We're splitting a toy robot's right shin lengthwise, and you have the half that faces the other leg. All fasteners must go in from your side, so that they don't show. Heights are from the floor, fore-and-aft places from the leg's centre line, depths from the seam.

The knee axis is 90 up and 2 back. The thigh's tongue reaches 8.6 deep there, with a 7.35 mm bore, and turns about ±14°. A hardened 3 mm pin, 20 long, sits 82 up and 6.6 forward, half its length on your side of the seam. It carries a rod eye 7 mm wide with up to 600 N, and it must be fixed in your half before the leg is closed. The ankle is 35 up and 21 back: a 6 mm pin on the foot comes in to 10 deep, from a boss 19.6 across whose face is at 12.3.

Keep clear of a motor housing 8.9 deep, from 5.2 forward to 18.2 back and up to 66.5. White; 200,000 a year.

Because everything is fastened from here, this half holds the steel pin and the screw heads. I make it in ABS, injection moulded with 1.8 mm walls.

The pin's bore is 2.98 mm, so the pin is a press fit, and its floor at 10 mm deep sets how far it goes in. Its boss holds 6.4 mm of it, and the other 13.6 mm then stand out ready for the rod's eye. The eye lies against a face 3.6 mm deep, which leaves it 0.1 mm.

Three 2 mm screws enter through wells 4.4 mm wide whose floors are 2.4 mm from the seam: one low in front, one in the calf and one through the knee's own pin. The knee boss starts at 8.8 mm, 0.2 clear of the tongue, and its 7 mm pin runs to the seam.

At the ankle a dished wall has a 6.15 mm hole for the foot's pin. The dish, 20.3 mm across, takes the foot's 19.6 mm boss.

The part in FreeCAD (millimetres):

```python
"""Right shin inner.

X runs back from the leg's centre line, and depths run along -Z from the seam. The numbers below have heights from the floor along +Y;
the last step mirrors the part, so the result is upside down, with heights along -Y.
"""

import FreeCAD as App
import Part
from FreeCAD import Vector
from math import cos, hypot, pi, radians, sin, tan

WALL, THIN, RIB = 1.8, 1.5, 1.3  # large shells, small shells, ribs
DRAFT, RIB_DRAFT, LEAST, LEAN = 1.2, 0.7, 0.6, 2  # degrees on outer walls, on ribs and bosses, in seats, and of a sculpted skin at its seam
CLEAR = 2.2
BOSS, WELL, WELL_TUBE, WELL_FLOOR, SPIGOT = 4.2, 4.4, 6.6, 2.4, 0.8  # a boss enters the floor of the screw well opposite
INLAY = 0.7
RUN = 0.15
TIGHT_ABS = 0.02
FAR = 40  # beyond every skin
KNEE = (2, 90)
ANKLE = (21, 35)
SHIN = [(28.5, -11.6, 27.4, 11.7, 11.7, 5), (33, -11.8, 28, 11.7, 11.7, 5), (37, -12, 29, 14.9, 14.8, 4), (44, -12.6, 30, 16.3, 16, 3.4), (52, -13.3, 29.6, 16.6, 16, 3.2), (62, -14.3, 26.6, 15.7, 15.6, 3.2),
        (72, -15.3, 21.2, 14.4, 15.3, 3.4), (80, -16.3, 17, 13.5, 15.3, 3.9), (84.3, -17.5, 16.2, 13.3, 15.3, 4.2), (86.8, -17, 16, 12.6, 14.7, 4.4)]
KNEE_R = 9.7
KNEE_FACE = 16.7
KNEE_RING = 15.6
TONGUE = 8.6
KNEE_PIN = 7.2
ANKLE_R = 9.8
ANKLE_CHEEK = 12.2
ANKLE_PIN = 6
RING_W = 2.4
SHIN_SCREWS = [(-9.2, 41.5), (23.3, 52)]
THIGH_ROD = ((-9.7, 133.6), (-6.6, 82))
LINK_PIN = 3
THIGH_ROD_SECTION = (5.6, 7, 1.5, 2)
SHIN_DOWEL = (20, -10)


def slope(angle):
    return tan(radians(angle))


def box(x, y, wide, high, z):
    """A rectangle about its middle."""
    points = [Vector(x + sx * wide / 2, y + sy * high / 2, z) for sx, sy in ((-1, -1), (1, -1), (1, 1), (-1, 1))]
    return Part.makePolygon(points + points[:1])


def prism(x, y, wide, high, z0, z1):
    """A rectangle extruded from z0 to z1; it widens on the way by the draft of ribs."""
    grow = 2 * abs(z1 - z0) * slope(RIB_DRAFT)
    return Part.makeLoft([box(x, y, wide, high, z0), box(x, y, wide + grow, high + grow, z1)], True, True)


def post(at, z0, z1, d, draft=RIB_DRAFT):
    """A round post of diameter d at z0; it narrows towards z1 by draft, or widens if that is negative.
    Its seam faces the wall close by."""
    high = abs(z1 - z0)
    base = Vector(at[0], at[1], min(z0, z1))
    if draft:
        r0, r1 = d / 2, d / 2 - high * slope(draft)
        if z1 < z0:
            r0, r1 = r1, r0
        solid = Part.makeCone(r0, r1, high, base)
    else:
        solid = Part.makeCylinder(d / 2, high, base)
    return solid.rotated(base, Vector(0, 0, 1), 180) if at[0] < 0 else solid


def pillar(at, d, tip=0):
    return post(at, -tip, -FAR, d, -RIB_DRAFT)


def tie(at, angle, wide, long=6, tip=0):
    """A web from a boss to the wall close by, so that no slit is left between them."""
    web = prism(long / 2, 0, long, wide, -tip, -FAR)
    return web.rotated(Vector(0, 0, 0), Vector(0, 0, 1), angle).translated(Vector(at[0], at[1], 0))


def funnel(at, mouth, d, size):
    """The lead-in of a hole that runs down from mouth."""
    return post(at, mouth + 0.05, mouth - size - 0.05, d + 2 * size + 0.1, 45)


def seat(at, z0, z1, d, land):
    """A long bore: true over its land at z0, drafted from there up to its mouth at z1."""
    return [post(at, z0, z0 + land, d, 0), post(at, z0 + land, z1, d, -LEAST)]


def span(places, v):
    """The index of the last place that is not beyond v."""
    return sum(p <= v for p in places) - 1


def distances(rows):
    """How far each row lies along the skin from the first."""
    run = [0]
    for a, b in zip(rows, rows[1:]):
        run.append(run[-1] + hypot(b[0] - a[0], max(abs(v - u) for u, v in zip(a[1:5], b[1:5]))))
    return run


def faired(rows, count=160):
    """Many rows on curves that pass through the given ones without overshoot."""
    run = distances(rows)
    steps = [b - a for a, b in zip(run, run[1:])]
    rates = [[(v - u) / h for u, v in zip(a, b)] for a, b, h in zip(rows, rows[1:], steps)]
    slopes = [rates[0], *([2 * p * q / (p + q) if p * q > 0 else 0 for p, q in zip(a, b)] for a, b in zip(rates, rates[1:])), rates[-1]]
    out = []
    for i in range(count + 1):
        s = run[-1] * i / count
        k = min(span(run, s), len(steps) - 1)
        t, h = (s - run[k]) / steps[k], steps[k]
        out.append([(1 + 2 * t) * (1 - t) ** 2 * a + t * (1 - t) ** 2 * h * p + t * t * (3 - 2 * t) * b + t * t * (t - 1) * h * q
                    for a, b, p, q in zip(rows[k], rows[k + 1], slopes[k], slopes[k + 1])])
    return out


def stations(rows, inset, count):
    """Evenly spaced sections of the surface that lies inset below the skin; with inset it is open at its first end."""
    fine = faired(rows)
    places = [r[0] for r in fine]

    def row_at(v):
        k = min(max(span(places, v), 0), len(fine) - 2)
        t = min(max((v - places[k]) / (places[k + 1] - places[k]), 0), 1)
        return [a + (b - a) * t for a, b in zip(fine[k], fine[k + 1])]

    def sunk(v):
        ball = [(row_at(v + inset * sin(t * pi / 40)), inset * cos(t * pi / 40)) for t in range(-20, 21)]
        return [v, *(s * min(s * r[i] - rise for r, rise in ball) for i, s in ((1, -1), (2, 1), (3, 1), (4, 1))), row_at(v)[5]]

    first, last = places[0] - (0.5 if inset else 0), places[-1] - inset
    fine_in = [sunk(first + (last - first) * k / 200) for k in range(201)]
    fine_in = [r for r in fine_in if min(r[2] - r[1], 2 * r[3], 2 * r[4]) > 1.5]
    run = distances(fine_in)
    out = []
    for i in range(count):
        s = run[-1] * i / (count - 1)
        k = min(span(run, s), len(run) - 2)
        out.append(sunk(fine_in[k][0] + (fine_in[k + 1][0] - fine_in[k][0]) * (s - run[k]) / (run[k + 1] - run[k])))
    return out


def arch(points):
    curve = Part.BSplineCurve()
    inner = len(points) - 4
    curve.buildFromPolesMultsKnots(points, [4] + [1] * inner + [4], [float(k) for k in range(inner + 2)], False, 3)
    return curve.toShape()


def hull(rows, inset=0, count=16):
    """A sculpted half lofted through rows (place, from, to, height above the seam, height below it, fullness).
    With inset it is the surface that far under the skin, and reaches a little past the seam."""
    wires, past = [], 0.3 if inset else 0
    for k, (v, u0, u1, above, below, full) in enumerate(stations(rows, inset, count)):
        boxy, tilt = (2 ** (-1 / full) - 0.707) / 0.184, slope(DRAFT) * (1 - 2 * k / (count - 1))
        quarter = [(1, 0), (1, 0.19 + 0.25 * boxy), (0.85 + 0.14 * boxy, 0.6 + 0.33 * boxy), (0.42 + 0.18 * boxy, 0.97 + 0.03 * min(2 * boxy, 1))]
        poles = []
        for a, b in [(-a, b) for a, b in quarter] + [(0, 1)] + quarter[::-1]:
            z = b * below if b else -past
            poles.append(Vector((u0 + u1) / 2 + a * ((u1 - u0) / 2 - z * slope(LEAN)), v + z * tilt, -z))
        wires.append(Part.Wire([arch(poles), Part.LineSegment(poles[-1], poles[0]).toShape()]))
    return Part.makeLoft(wires, True, False, False, 8)


def screw_holes(screws, spigot=True):
    """The wells of the screws, and the seats of the spigots opposite."""
    tools = []
    for at in screws:
        tools += [post(at, -WELL_FLOOR, -FAR, WELL, -RIB_DRAFT), post(at, 1, -WELL_FLOOR - 1, CLEAR, 0)]
        if spigot:
            tools.append(post(at, -SPIGOT, 0.5, BOSS + 0.05, -5))
    return tools


def shin_hull(inset=0):
    return hull(SHIN, inset, count=30)


def dowel_hole(at, mouth, dowel):
    """The steel pin of a rod's eye is pressed to the floor of the inner half."""
    length, foot = dowel
    d = LINK_PIN - TIGHT_ABS
    return seat(at, foot, 0, d, length / 4) + [funnel(at, -mouth, d, 0.3)]


def ring_seat(at, face, d, r):
    """The face of a joint's boss: a bevelled rim, and a narrow groove for the ring."""
    rim = post(at, 0.9 - face, -face - 1, 2 * r + 2, 0).cut(post(at, 0.9 - face, -face - 1.1, 2 * r, 40))
    groove = post(at, INLAY - face, -face - 1, d - 2 * RING_W, 0).cut(post(at, INLAY + 1 - face, -face - 2, d - 2 * RING_W - 3, 0))
    return [rim, groove]


def joint_boss(at, foot, face, r, ring):
    return post(at, -foot, -face, 2 * r, DRAFT).cut(ring_seat(at, face, ring, r - 0.3))


EYE_FACE = THIGH_ROD_SECTION[1] / 2 + 0.1


def shin_half():
    cheek, face = TONGUE + 0.2, KNEE_FACE
    room = shin_hull(WALL).cut(
        [pillar(at, WELL_TUBE) for at in SHIN_SCREWS]
        + [pillar(THIGH_ROD[1], LINK_PIN + 2.2, EYE_FACE), tie(THIGH_ROD[1], 270, THIN, 11, EYE_FACE + 0.4)]
        + [tie(THIGH_ROD[1], angle, LINK_PIN + 1.9, 3.2, cheek + 0.4) for angle in (43, 90)]
        + [pillar(ANKLE, 2 * ANKLE_R + 3.6, ANKLE_CHEEK - 2), pillar(KNEE, 2 * KNEE_R + 0.1, cheek), tie(SHIN_SCREWS[1], 0, WELL_TUBE - 0.8)])

    shell = shin_hull().cut(room)
    shell = shell.cut([prism(KNEE[0] - 2.4, KNEE[1], 29.4, 10.6, -cheek, 1), post(KNEE, -cheek, -FAR, 2 * KNEE_R - 2.4, 0)])
    shell = shell.fuse(joint_boss(KNEE, cheek, face, KNEE_R, KNEE_RING)).removeSplitter()
    shell = shell.cut(post(KNEE, -cheek, 2.3 - face, 2 * (KNEE_R - WALL)))
    shell = shell.fuse([post(KNEE, 0, 2 - face, KNEE_PIN - 0.15, -LEAST), prism(*KNEE, RIB, 2 * KNEE_R - 2, -cheek - 0.2, 2 - face)]).removeSplitter()  # the pin, and its web
    shell = shell.cut(screw_holes(SHIN_SCREWS))
    shell = shell.cut(screw_holes([KNEE], spigot=False))
    shell = shell.cut(dowel_hole(THIGH_ROD[1], EYE_FACE, SHIN_DOWEL))
    shell = shell.cut([post(ANKLE, 0.25 - ANKLE_CHEEK, -FAR, 2 * ANKLE_R + 0.7, -DRAFT), post(ANKLE, -FAR, FAR, ANKLE_PIN + RUN, 0)])
    return shell.removeSplitter()


piece = shin_half()

result = piece.mirror(Vector(0, 0, 0), Vector(0, 1, 0))
Part.show(result)
```
